Five brush units hang from one cross member at the front of a hull crawler. Design that member; ten are built a year.

Datum: its centre; x to the right, y aft, z up.

- Brush pivots: M6 shoulder screws with 11 mm of thread at x = −200, 0, 200 on the front face and ±100 on the rear face, 20 mm apart.
- Each has a 5 × 16 mm stop pin, 7 mm proud, on the pivot's level: 22 mm to the left on the front face, 22 mm to the right on the rear.
- Spring anchors, M6 × 8, at x = ±200 on the rear face.
- Deck on top, 10 mm up: M5 at x = ±66 and ±189. Posts above it: M6 screws from below at ±150.
- Small plate underneath: M5 at ±38.
- An anode with an M4 stud at one end.
- Worst load: 314 N fore and aft at one brush, 47 mm below the datum.
- Sea water.

All the neighbours want flat faces at right angles, 20 mm apart. Square bar of 20 mm has them already, so it only needs sawing and drilling in a jig. The alloy is 6061-T6, anodised. That coat insulates, so the anode's M4 thread is tapped after anodising: the anode protects the bar only through bare metal.

The length follows from the outermost stop pin at x = −222. A 460 mm bar leaves 5.5 mm of metal beyond its hole.

At x = ±200 a pivot screw enters from the front and a spring anchor from the rear. Their threads add up to 11 + 8 = 19 mm, so one M6 thread right through serves both. The other pivots get the same thread.

The pin holes are reamed 0.02 mm under size, so the pins press in.

Taking the deck's inner screws as supports, 314 N at the middle brush gives 314 × 132 / 4 = 10.4 N m. Across an M6 hole the section modulus is 14 × 20² / 6 = 933 mm³, and the stress 11 MPa. The load's 47 mm lever twists the bar with 14.8 N m, which adds about 9 MPa of shear. The neighbours and their threads decide the size, not strength.

The model, in build123d:

```python
"""Tool beam."""

from types import SimpleNamespace as Sizes
from build123d import *

PITCH = {3: 0.5, 4: 0.7, 5: 0.8, 6: 1, 12: 1.5, 20: 1.5}
CLEAR = {3: 3.4, 4: 4.5, 5: 5.5, 6: 6.6}
PIN_PRESS = 0.02
ANODE = Sizes(d=18, length=24, collar=(7, 2), stud=8, cap_r=79, side_at=(147, 76), angle_x=-190)  # its stud goes into the bar's right end
CRADLE = Sizes(half=212, foot=42, way=(68, 150, 196), window=(86, 190, 80, 132), corner=4.5, foot_screws=(54, 74), side_screws=(82, 130))
FOAM_PLATE = Sizes(w=96, rear=-244, screw_x=38, window=(60, 34, -308))  # the small plate underneath
BEAM = Sizes(y=-340, side=20, length=460, stop_x=22)
BRUSH_PITCH = 100
YOKE = Sizes(half=36, play=0.3, stop_gap=2, beyond=10, corner=4.5, pin_d=5, pin_l=16, pin_in=7, stop_hole=12.7)
BUSH = Sizes(d=10, length=7, flange_d=15, flange=1, play=0.5)
DECK = Sizes(arm_x=CRADLE.half - BUSH.flange - BUSH.play, wing=(160, -285), arm_r=14, lobe_r=46, screw_xs=(66, 189))
UPRIGHT = Sizes(d=16, top=198, at=((150, BEAM.y), (154, -428)))
UP = (Align.CENTER, Align.CENTER, Align.MIN)


def plain(at, along, d, depth, reamed=False, through=True):
    return {"at": tuple(at), "along": tuple(along), "d": d, "depth": depth, "reamed": reamed, "through": through}


def tapped(at, along, m, depth, through=False):
    return {"at": tuple(at), "along": tuple(along), "d": m, "depth": depth, "tap": m, "through": through}


def drill(holes):
    """Sinks the holes into the part that is being built; a blind thread has three pitches of drilled hole under it."""
    for hole in holes:
        with Locations(Plane(hole["at"], z_dir=hole["along"])):
            Cylinder(hole["d"] / 2, hole["depth"], align=UP, mode=Mode.SUBTRACT)
            if hole.get("tap") and not hole["through"]:
                pitch = PITCH[hole["tap"]]
                Cylinder((hole["d"] - pitch) / 2, hole["depth"] + 3 * pitch, align=UP, mode=Mode.SUBTRACT)


BRUSH_XS = [k * BRUSH_PITCH for k in range(-2, 3)]
BRUSH_SIDES = [-1 if k % 2 == 0 else 1 for k in range(5)]  # ahead of the beam or behind it
DECK_SCREWS = [(s * x, BEAM.y) for s in (-1, 1) for x in DECK.screw_xs]
BEAM_HOLES = [
    *[tapped((x, s * BEAM.side / 2, 0), (0, -s, 0), 6, BEAM.side, through=True) for x, s in zip(BRUSH_XS, BRUSH_SIDES)],
    *[plain((x + s * BEAM.stop_x, s * BEAM.side / 2, 0), (0, -s, 0), YOKE.pin_d - PIN_PRESS, YOKE.pin_l - YOKE.pin_in + 2.5, reamed=True, through=False) for x, s in zip(BRUSH_XS, BRUSH_SIDES)],
    *[tapped((x, 0, BEAM.side / 2), (0, 0, -1), 5, 11) for x, _ in DECK_SCREWS],
    *[plain((s * UPRIGHT.at[0][0], 0, BEAM.side / 2), (0, 0, -1), CLEAR[6], BEAM.side) for s in (-1, 1)],
    *[tapped((s * FOAM_PLATE.screw_x, 0, -BEAM.side / 2), (0, 0, 1), 5, 11) for s in (-1, 1)],
    tapped((BEAM.length / 2, 0, 0), (-1, 0, 0), 4, ANODE.stud + 1)]

with BuildPart() as beam:
    Box(BEAM.length, BEAM.side, BEAM.side)
    drill(BEAM_HOLES)

result = beam.part
```
